Frame of a pluggable optical module; 200,000 a year, 0 to 70 °C. Sizes in mm: y back from the port face, z up from the underside.
- Cage: 14.0 x 8.8 inside; its mouth stops the module at y 9, 47.5 ahead of the rear. Springs push the rear, above z 5.45, with 22 N.
- Host connector: underside open over the last 10.4, 11.9 wide.
- Two LC ports (IEC 61754-20), 4.65 to 4.75 square, 12.8 deep, 6.25 apart at z 4.4.
- Two lens barrels: 3.3 necks, shoulders at y 15.5; a 1.2 fork wedges behind them at y 19.9.
- Board: 11.6 wide, upper face at z 3.25, M1.6 screw at y 35.5.
- Wire handle: 0.8, pivot at y 2.4, z 0.7.
- Latch rocker: hub 1.6 x 6.3 at y 6.3, z 0.1, pulled back with 90 N; its 1.4 spring stands at y 13.9. A keeper enters from the front.
- Cover 0.15 below, ground panel 0.1 on top.

Everything here refers to everything else, so I want one piece. Hot-chamber zinc die casting gives thin walls and long die life at this volume; copper and nickel plating follows.

The channel for the board is open below, with 1 degree of draft and side walls of 0.8 at the foot near the tail. From the bulkhead to y 43.4 the cover's seat thins the foot to 0.65 and rounds its outer edge by 0.6. A slide forms the ports. Its draft is only 0.2 degrees a side, which takes them from 4.75 to 4.66 over 12.8; 0.5 degrees would end at 4.53, below the standard.

Between ports and channel stands a bulkhead 2.7 thick. It seats the barrels and has room between their 3.4 holes for the spring's pocket.

The collar that stops on the cage is only 13.7 wide, but it reaches from 1.0 below the underside to z 9.3, so it meets the mouth at floor and roof. The rocker's hub bears on the end of its pocket, 1.25 long on each side of the arm. The rear wall is 0.8 thick, with a 0.3 bevel to lead it over the connector. After the keeper is in, a lug is staked down before it.

The model, in FreeCAD:

```python
"""Body. Zinc die casting: the right half is drawn and mirrored, then cored."""

import FreeCAD as App
import Part
from FreeCAD import Vector
from math import cos, radians, tan

LENGTH, WIDTH, HEIGHT = 56.5, 13.5, 8.55
STOP_Y = LENGTH - 47.5  # the collar meets the cage's mouth
INSIDE_W, WALL, ROOF_T = 11.9, 0.8, 1
ROOF_Z = HEIGHT - ROOF_T
TAIL_BEVEL, TAIL_R, EDGE_R = 4.8, 4, 0.3
CORE_DRAFT, BOSS_DRAFT, SLIDE_DRAFT = 1, 2, 0.5
PLAY = 0.15  # the whole clearance of a fit
NOSE_W, NOSE_R, FOOT = 12.3, 0.2, 1.15
COLLAR_W, COLLAR_FOOT, COLLAR_Z = 13.7, 1, 9.3
FACE_Z, EAR_Y, EAR_Z, EAR_T, BROW_Y = 6.9, 2, 9.7, 0.6, 6.4
CROWN_Y, CROWN_H, CROWN_R = 3, 0.2, 3
PORT_PITCH, AXIS_Z, PORT_MOUTH, PORT_R, PORT_DRAFT = 6.25, 4.4, 4.75, 0.3, 0.2
CATCH_Y, CATCH_Z = 4.1, AXIS_Z + 4.5
PORT_END = CATCH_Y + 8.7
LIP_W, KEY_W = 0.4, 2.6
LIP_T = 0.6  # the thinnest lip that fills
RAMP_Y = 7.1  # the channel for the plug's latch is open above as far as this, then its roof slopes down
BULKHEAD_Y, BARREL_HOLE = 15.5, 3.4
WIRE, WIRE_R = 0.8, 1
BAIL_Y = 2.4
BAIL_Z = 0.7
KNEE = 6
SIDE_PLAY = 0.1
LEG_X = NOSE_W / 2 + SIDE_PLAY + WIRE / 2
COLLAR_Y = BAIL_Y + (WIRE + PLAY) / 2
CORNER_ROOM = 0.85
DETENT_Y, DETENT_R = 5, 0.65  # a bead on the divider: the bail springs 0.17 as its sleeve clicks over
SLOT_W, SLOT_MOUTH, SLOT_Z, SLOT_TOP = 8.2, 5.2, -0.4, 1.4
KEEPER_Y = 0.3
KEEPER_BAR = 0.6
CRANK_ROOM = 6.6
STAKE_W = 1.2
STAKE_H = 0.4
PIVOT_Y = 6.3
STUB_D = 1
HUB_D = 1.6
HUB_W = 6.3
PIVOT_Z = SLOT_Z + STUB_D / 2
TOE_W = 1.8
ARM_W = 3.6
TAIL_END = 14.75
TAIL_Z = 0.75
ROCKER_ENTRY = 1.1
POCKET_Z = 2.3
SPRING_Y = 13.9
SPRING_D = 1.4
SPRING_FITTED = 5
COVER_T, COVER_R, RIM_Z, RIM_END, PRY_W = 0.15, 0.6, 1.2, 43.4, 1.1
CHEEK_Y = 4.8
CHEEK_END = 14.6
CHEEK_Z = 8.2
CHEEK_LOW = 7.2
CHEEK_BEVEL = 1.2
SLIT = 0.3
WINDOW_Y = 6.4
WINDOW_END = 12
WINDOW_Z = 3.7
WINDOW_H = 3.5
TAB_ROOT_W = 2.6
TAB_PAD_Y, TAB_PAD_L, TAB_PAD_H = 8.75, 0.9, 1.2
HOOK_YS = (17.5, 39)
HOOK_W = 2.8
HOOK_TOP = 5.6
LEDGE_Z = 3.6
BARB_Z = 5
BARB_ROOM, LEDGE_SLOPE = 0.15, 15  # the ledge begins lower, so that the barb clicks in, and rises inward to take up that room
SEAM = 0.1
PANEL_T = 0.1
PANEL_W = 11.5
PANEL_Y = 14
PANEL_END = 32.9
FINGER_SLIT = 0.3
SIDE_LUG_X, SIDE_LUG_Y, SIDE_LUG_W = 4.6, 16.4, 1.2
REAR_LUG_X, REAR_LUG_Y, REAR_LUG_W = 3.1, 31.7, 2.2
LUG_SLOT = 1.2
LUG_SEAT = 0.5
LABEL_SINK = 0.15
TOP_LABEL_Y, TOP_LABEL_L, TOP_LABEL_W, LABEL_MARGIN = 44.8, 19.8, 10.2, 0.4
CARD_Z = 2.25
CARD_T = 1
CARD_TOP = CARD_Z + CARD_T
REAR_WALL_Z = CARD_TOP + 2.2  # the shell's rear shoulder, to INF-8074i: it clears a host's connector 5.4 high
SCREW_Y = 35.5
SCREW_D = 1.6
BOSS_D = 3.2
THREAD_L = 3.6
TAP_DRILL = 1.25
DRILL_L = 4.15
LEDGE_Y, LEDGE_PITCH, LEDGE_R, CROSS_WALL_Y, TRACK_GAP = 35.5, 13.6, 0.8, 45, 0.3
BARREL_END = 19.9
RETAINER_T = 1.2
CRUSH_H = 0.2
CRUSH = 0.08
BACKING_Y = BARREL_END + RETAINER_T + CRUSH_H - CRUSH
ROOF_RIB_W, ROOF_RIB_H = 2, 1.2
SEAT_X = WIDTH / 2 - COVER_T
BEND_Z = COVER_T + COVER_R
PANEL_Z = HEIGHT - PANEL_T
ENTRY_Y = PIVOT_Y - ROCKER_ENTRY + STUB_D / 2 + SIDE_PLAY  # the rocker's stubs go in ahead of this
CHEEK = [(CHEEK_Y, COVER_T), (STOP_Y + SEAM - SLIT, COVER_T), (STOP_Y + SEAM - SLIT, BEND_Z), (CHEEK_END, BEND_Z), (CHEEK_END, CHEEK_Z),
         (STOP_Y + SEAM, CHEEK_Z), (STOP_Y + SEAM, CHEEK_LOW), (CHEEK_Y + CHEEK_BEVEL, CHEEK_LOW), (CHEEK_Y, CHEEK_LOW - CHEEK_BEVEL)]
ORIGIN, X_AXIS, Y_AXIS = Vector(0, 0, 0), Vector(1, 0, 0), Vector(0, 1, 0)


def span(x0, x1, y0, y1, z0, z1):
    """A box, by its faces."""
    return Part.makeBox(x1 - x0, y1 - y0, z1 - z0, Vector(x0, y0, z0))


def drafted(x0, x1, z0, z1, depth, draft):
    """A box from the face of the ports back, narrower at its end."""
    d = depth * tan(radians(draft))
    return Part.makeWedge(x0, 0, z0, z0 + d, x0 + d, x1, depth, z1, z1 - d, x1 - d)


def polygon_face(points):
    return Part.Face(Part.makePolygon(points + points[:1]))


def across(points, x0, x1):
    """A profile of (y, z) points, extruded from x0 to x1."""
    return polygon_face([Vector(x0, y, z) for y, z in points]).extrude(Vector(x1 - x0, 0, 0))


def along(points, y0, y1):
    """A profile of (x, z) points, extruded from y0 to y1."""
    return polygon_face([Vector(x, y0, z) for x, z in points]).extrude(Vector(0, y1 - y0, 0))


def near(shape, x, y, z):
    """The edge whose middle is nearest to this point."""
    return min(shape.Edges, key=lambda e: e.CenterOfMass.distanceToPoint(Vector(x, y, z)))


def slot_edge(y):
    """Half the width of the drafted T-slot."""
    return SLOT_W / 2 - y * tan(radians(SLIDE_DRAFT))


def bore_outline(y):
    """The port's square bore at this depth; the draft shrinks its round corners about fixed centres."""
    c, r = PORT_MOUTH / 2 - PORT_R, PORT_R - y * tan(radians(PORT_DRAFT))
    m = c + r * cos(radians(45))
    side = Part.LineSegment(Vector(c + r, y, -c), Vector(c + r, y, c)).toShape()
    corner = Part.Arc(Vector(c + r, y, c), Vector(m, y, m), Vector(c, y, c + r)).toShape()
    wire = Part.Wire([e.rotated(ORIGIN, Y_AXIS, -90 * i) for i in range(4) for e in (side, corner)])
    return wire.translated(Vector(0, 0, AXIS_Z))


def port_core():
    """Both LC ports: wide slot for the latch's shoulders, square bore, channel for the latch, and the hole for the barrel."""
    top, roof_z = EAR_Z + EAR_T, HEIGHT - LIP_T
    shoulders = drafted(-PORT_MOUTH / 2, PORT_MOUTH / 2, AXIS_Z + PORT_MOUTH / 2 + LIP_T, EAR_Z - EAR_T, BROW_Y, SLIDE_DRAFT)
    throat = drafted(LIP_W - PORT_MOUTH / 2, PORT_MOUTH / 2 - LIP_W, AXIS_Z, EAR_Z - EAR_T, BROW_Y, SLIDE_DRAFT)
    # the ears' undersides press the latch down on its way in
    ears = across([(EAR_Y, top), (EAR_Y, EAR_Z - EAR_T), (CATCH_Y, CATCH_Z), (BROW_Y, CATCH_Z - SEAM), (BROW_Y, top)],
                  -WIDTH / 2, WIDTH / 2)
    bore = Part.makeLoft([bore_outline(0), bore_outline(PORT_END)], True, True)
    key = drafted(-KEY_W / 2, KEY_W / 2, AXIS_Z, top, PORT_END, PORT_DRAFT)
    # the roof follows the risen latch
    roof = across([(RAMP_Y, top), (RAMP_Y, COLLAR_Z - LIP_T), (STOP_Y, roof_z), (PORT_END, roof_z - SEAM), (PORT_END, top)],
                  -WIDTH / 2, WIDTH / 2)
    barrel = Part.makeCylinder(BARREL_HOLE / 2, BULKHEAD_Y - PORT_END, Vector(0, PORT_END, AXIS_Z), Y_AXIS)
    port = shoulders.fuse(throat).cut(ears).fuse(bore).fuse(key).cut(roof).fuse(barrel)
    return [port.translated(Vector(x, 0, 0)) for x in (-PORT_PITCH / 2, PORT_PITCH / 2)]


def slot_core():
    """The T-slot: full height for the keeper's bar and the crank, and a low tunnel each side that ends in the seat of a rocker's stub."""
    end, seat_z, inner = PIVOT_Y + STUB_D / 2 + PLAY, PIVOT_Z + STUB_D / 2 + PLAY, CRANK_ROOM / 2 - PLAY
    outline = [(inner, 0), (slot_edge(0), 0), (slot_edge(end), end), (inner + slot_edge(0) - slot_edge(end), end)]
    tunnel = polygon_face([Vector(x, y, SLOT_Z) for x, y in outline]).extrude(Vector(0, 0, seat_z - SLOT_Z))
    core = tunnel.fuse(tunnel.mirror(ORIGIN, X_AXIS))
    for width, depth in ((SLOT_W, KEEPER_Y + KEEPER_BAR), (CRANK_ROOM, COLLAR_Y)):
        core = core.fuse(drafted(-width / 2, width / 2, SLOT_Z, SLOT_TOP, depth, SLIDE_DRAFT))
    return core


def channel_core():
    """The room for the optics and the board, open below and at the tail"""
    roof_x = INSIDE_W / 2 - ROOF_Z * tan(radians(CORE_DRAFT))
    # the barrels' seat is square to their axes
    core = along([(-INSIDE_W / 2, 0), (INSIDE_W / 2, 0), (roof_x, ROOF_Z), (-roof_x, ROOF_Z)], BULKHEAD_Y, LENGTH + WALL)
    # the board's ledges and screw boss
    boss_h = ROOF_Z - CARD_TOP
    flare = boss_h * tan(radians(BOSS_DRAFT))
    for y in (LEDGE_Y - LEDGE_PITCH / 2, LEDGE_Y + LEDGE_PITCH / 2):
        ledge = Part.makeCone(LEDGE_R, LEDGE_R + flare, boss_h, Vector(INSIDE_W / 2, y, CARD_TOP))
        core = core.cut(ledge).cut(ledge.mirror(ORIGIN, X_AXIS))
    core = core.cut(Part.makeCone(BOSS_D / 2, BOSS_D / 2 + flare, boss_h, Vector(0, SCREW_Y, CARD_TOP)))
    # the cross wall shuts the shell above the tongue
    wall_z = CARD_TOP + TRACK_GAP
    flare = (ROOF_Z - wall_z) * tan(radians(BOSS_DRAFT))
    core = core.cut(across([(CROSS_WALL_Y, wall_z), (CROSS_WALL_Y + WALL, wall_z),
                            (CROSS_WALL_Y + WALL + flare, ROOF_Z), (CROSS_WALL_Y - flare, ROOF_Z)], -WIDTH / 2, WIDTH / 2))
    # the rear shoulder meets the cage's kick-out springs; its bevel leads it over the connector
    core = core.cut(across([(LENGTH - ROOF_T, ROOF_Z), (LENGTH - WALL, REAR_WALL_Z), (LENGTH - EDGE_R, REAR_WALL_Z),
                            (LENGTH + WALL, REAR_WALL_Z + EDGE_R + WALL), (LENGTH + WALL, ROOF_Z)], -WIDTH / 2, WIDTH / 2))
    # the rib behind the retainer
    core = core.cut(span(-ROOF_RIB_W / 2, ROOF_RIB_W / 2, BACKING_Y, BACKING_Y + WALL, ROOF_Z - ROOF_RIB_H, ROOF_Z))
    return core.makeFillet(EDGE_R, [e for e in core.Edges if e.BoundBox.ZMin > ROOF_Z - 0.01])


staked = True

knee_z, hub_y = BAIL_Z + KNEE - PLAY, PIVOT_Y - ROCKER_ENTRY - HUB_D / 2 - SIDE_PLAY
nose = across([(0, -FOOT), (BAIL_Y, -FOOT), (BAIL_Y, 0), (BROW_Y, 0), (BROW_Y, COLLAR_Z), (CATCH_Y, COLLAR_Z), (CATCH_Y, EAR_Z),
               (CROWN_Y, EAR_Z + CROWN_H), (EAR_Y, EAR_Z - SEAM), (EAR_Y, EAR_Z - EAR_T), (0, FACE_Z)], 0, NOSE_W / 2)
nose = nose.makeFillet(CROWN_R, [near(nose, NOSE_W / 4, CROWN_Y, EAR_Z + CROWN_H)])
nose = nose.makeFillet(EDGE_R, [near(nose, NOSE_W / 4, EAR_Y, EAR_Z - SEAM)])
nose = nose.makeFillet(EDGE_R, [e for e in nose.Edges if e.BoundBox.YMax < 0.01 and e.BoundBox.XLength > 1])
flank = max(nose.Faces, key=lambda f: f.CenterOfMass.x)
nose = nose.makeFillet(NOSE_R, [e for e in flank.Edges if e.CenterOfMass.y < CATCH_Y - PLAY])
# collar: the shut bail's arms lie on its slope
collar = across([(COLLAR_Y, -COLLAR_FOOT), (STOP_Y, -COLLAR_FOOT), (STOP_Y, COLLAR_Z), (COLLAR_Y + COLLAR_Z - knee_z, COLLAR_Z), (COLLAR_Y, knee_z)],
                0, COLLAR_W / 2)
collar = collar.makeFillet(EDGE_R, [e for e in collar.Edges if e.BoundBox.XMin > COLLAR_W / 2 - 0.01 and e.BoundBox.ZLength < 0.01])
shell = across([(STOP_Y, 0), (LENGTH - TAIL_BEVEL, 0), (LENGTH, TAIL_BEVEL), (LENGTH, HEIGHT), (STOP_Y, HEIGHT)], 0, WIDTH / 2)
shell = shell.makeFillet(TAIL_R, [near(shell, WIDTH / 4, LENGTH - TAIL_BEVEL, 0)])
shell = shell.makeFillet(EDGE_R, [near(shell, WIDTH / 2, (STOP_Y + LENGTH) / 2, HEIGHT)])
body = nose.fuse(collar).fuse(shell).removeSplitter()

# Seats for the cover
seat = along([(0, 0), (WIDTH, 0), (WIDTH, RIM_Z + SEAM), (SEAT_X, RIM_Z + SEAM), (SEAT_X, COVER_T), (0, COVER_T)], STOP_Y, RIM_END)
seat = seat.makeFillet(COVER_R, [near(seat, SEAT_X, (STOP_Y + RIM_END) / 2, COVER_T)])
body = body.cut(seat)
cheek = polygon_face([Vector(SEAT_X, y, z) for y, z in CHEEK])
body = body.cut(cheek.makeOffset2D(SEAM).extrude(Vector(WALL, 0, 0)))
for y0, y1, z0, z1 in ((STOP_Y, CHEEK_END + SEAM, CHEEK_LOW, HEIGHT),
                       (CHEEK_Y - SEAM, STOP_Y, -FOOT, RIM_Z)):  # open below, so that the cheek slides up into it
    body = body.cut(span(SEAT_X, SEAT_X + WALL, y0, y1, z0, z1))
for y in HOOK_YS:
    body = body.cut(along(
        [(SEAT_X, RIM_Z), (WIDTH, RIM_Z), (WIDTH, HOOK_TOP + SEAM), (SEAT_X, HOOK_TOP + SEAM), (SEAT_X, BARB_Z), (SEAT_X - WALL, BARB_Z),
         (SEAT_X - WALL, LEDGE_Z - BARB_ROOM + WALL * tan(radians(LEDGE_SLOPE))), (SEAT_X, LEDGE_Z - BARB_ROOM)],
        y - HOOK_W / 2 - SEAM, y + HOOK_W / 2 + SEAM))
# window behind the side tab, retainer notch, pry notch
for y0, y1, z0, z1 in ((WINDOW_Y + SEAM, WINDOW_END, WINDOW_Z - TAB_ROOT_W / 2, WINDOW_Z + WINDOW_H / 2),
                       (BARREL_END - PLAY, BACKING_Y, 0, RIM_Z + SEAM),
                       (RIM_END, RIM_END + PRY_W, 0, RIM_Z + SEAM)):
    body = body.cut(span(INSIDE_W / 2 - WALL, WIDTH, y0, y1, z0, z1))
# the pad behind the tab takes a side load before the tab yields
body = body.fuse(along(
    [(INSIDE_W / 2 - WALL, WINDOW_Z - TAB_ROOT_W / 2), (SEAT_X, WINDOW_Z - TAB_ROOT_W / 2), (WIDTH / 2, WINDOW_Z - TAB_PAD_H / 2),
     (WIDTH / 2, WINDOW_Z + TAB_PAD_H / 2), (INSIDE_W / 2 - WALL, WINDOW_Z + TAB_PAD_H / 2)],
    TAB_PAD_Y - TAB_PAD_L / 2, TAB_PAD_Y + TAB_PAD_L / 2))

# Bail slot, with room for the wire's corner
slot_r, slot_end = (WIRE + PLAY) / 2, BAIL_Z + WIRE / 2
left, right = Vector(0, BAIL_Y - slot_r, slot_end - slot_r), Vector(0, BAIL_Y + slot_r, slot_end - slot_r)
arc = Part.Arc(left, Vector(0, BAIL_Y, slot_end), right).toShape()
sides = Part.makePolygon([right, Vector(0, BAIL_Y + slot_r, -FOOT), Vector(0, BAIL_Y - slot_r, -FOOT), left])
body = body.cut(Part.Face(Part.Wire([arc] + sides.Edges)).extrude(Vector(COLLAR_W / 2, 0, 0)))
body = body.cut(span(LEG_X - WIRE_R, LEG_X, BAIL_Y - CORNER_ROOM, COLLAR_Y, -FOOT, BAIL_Z + CORNER_ROOM))

# Slots for the panel's lugs
side_y = SIDE_LUG_Y + SIDE_LUG_W / 2 + SEAM
lug = [(0, HEIGHT), (0, PANEL_Z), (LUG_SEAT, PANEL_Z - EDGE_R), (LUG_SEAT, ROOF_Z - EDGE_R),
       (LUG_SLOT, ROOF_Z - EDGE_R), (LUG_SLOT, HEIGHT)]
rear_half = REAR_LUG_W / 2 + FINGER_SLIT
body = body.cut(along([(SIDE_LUG_X + u, z) for u, z in lug], PANEL_Y, side_y))
body = body.cut(across([(REAR_LUG_Y + u, z) for u, z in lug], REAR_LUG_X - rear_half, REAR_LUG_X + rear_half))
body = body.fuse(body.mirror(ORIGIN, X_AXIS)).removeSplitter()

# Recesses for the panel and the label
body = body.cut(span(-PANEL_W / 2 - SEAM, PANEL_W / 2 + SEAM, PANEL_Y - SEAM, PANEL_END + SEAM, PANEL_Z, HEIGHT))
label_x, label_y = TOP_LABEL_W / 2 + LABEL_MARGIN, TOP_LABEL_L / 2 + LABEL_MARGIN
label = span(-label_x, label_x, TOP_LABEL_Y - label_y, TOP_LABEL_Y + label_y, HEIGHT - LABEL_SINK, HEIGHT)
body = body.cut(label.makeFillet(LABEL_MARGIN, [e for e in label.Edges if e.BoundBox.ZLength > LABEL_SINK / 2]))

body = body.cut(channel_core())

# LC ports; the plugs catch behind the ears
for port in port_core():
    body = body.cut(port)
for x in (-PORT_PITCH / 2, PORT_PITCH / 2):
    body = body.cut(span(x - PORT_MOUTH / 2, x + PORT_MOUTH / 2, CATCH_Y, BROW_Y, CATCH_Z - SEAM, CATCH_Z - SEAM + EAR_Z - HEIGHT))
# the bail's detent
divider = (PORT_PITCH - PORT_MOUTH) / 2
body = body.fuse(Part.makeCylinder(DETENT_R, 2 * divider, Vector(divider, DETENT_Y, COLLAR_Z), Vector(-1, 0, 0)))
body = body.fuse(span(-divider, divider, CATCH_Y, DETENT_Y, COLLAR_Z, EAR_Z))

# Room for the latch; the collar on both sides of the toe stops the crank
body = body.cut(slot_core())
for half_w, y0, y1, height in (
    (SLOT_MOUTH / 2, 0, COLLAR_Y, FOOT),
    (slot_edge(ENTRY_Y), hub_y, ENTRY_Y, FOOT),
    # the hub bears on the end of its pocket
    (TOE_W / 2 + SIDE_PLAY, BAIL_Y, hub_y, FOOT + SLOT_TOP),
    (HUB_W / 2 + SIDE_PLAY, hub_y, PIVOT_Y + HUB_D / 2, FOOT + SLOT_TOP),
    # the arm's pocket ends short of the board's room
    (ARM_W / 2 + SIDE_PLAY, PIVOT_Y + HUB_D / 2, TAIL_END + PLAY, FOOT + POCKET_Z),
):
    body = body.cut(span(-half_w, half_w, y0, y1, -FOOT, height - FOOT))
# spring's pocket
spring_r = SPRING_D / 2 + PLAY
body = body.cut(Part.makeCone(spring_r, spring_r - SPRING_FITTED * tan(radians(CORE_DRAFT)), SPRING_FITTED, Vector(0, SPRING_Y, TAIL_Z)))

# M1.6
for diameter, depth in ((SCREW_D, THREAD_L), (TAP_DRILL, DRILL_L)):
    body = body.cut(Part.makeCylinder(diameter / 2, depth, Vector(0, SCREW_Y, CARD_TOP)))

if staked:  # a punch dents the foot of the divider and drives a lug down before the keeper
    dent_z, lug_z = SLOT_TOP + PLAY, SLOT_TOP - STAKE_H
    body = body.cut(span(-STAKE_W / 2, STAKE_W / 2, 0, KEEPER_Y, dent_z, dent_z + STAKE_H))
    body = body.fuse(span(-STAKE_W / 2, STAKE_W / 2, 0, KEEPER_Y, lug_z, lug_z + STAKE_H))

result = body.removeSplitter()
Part.show(result)
```
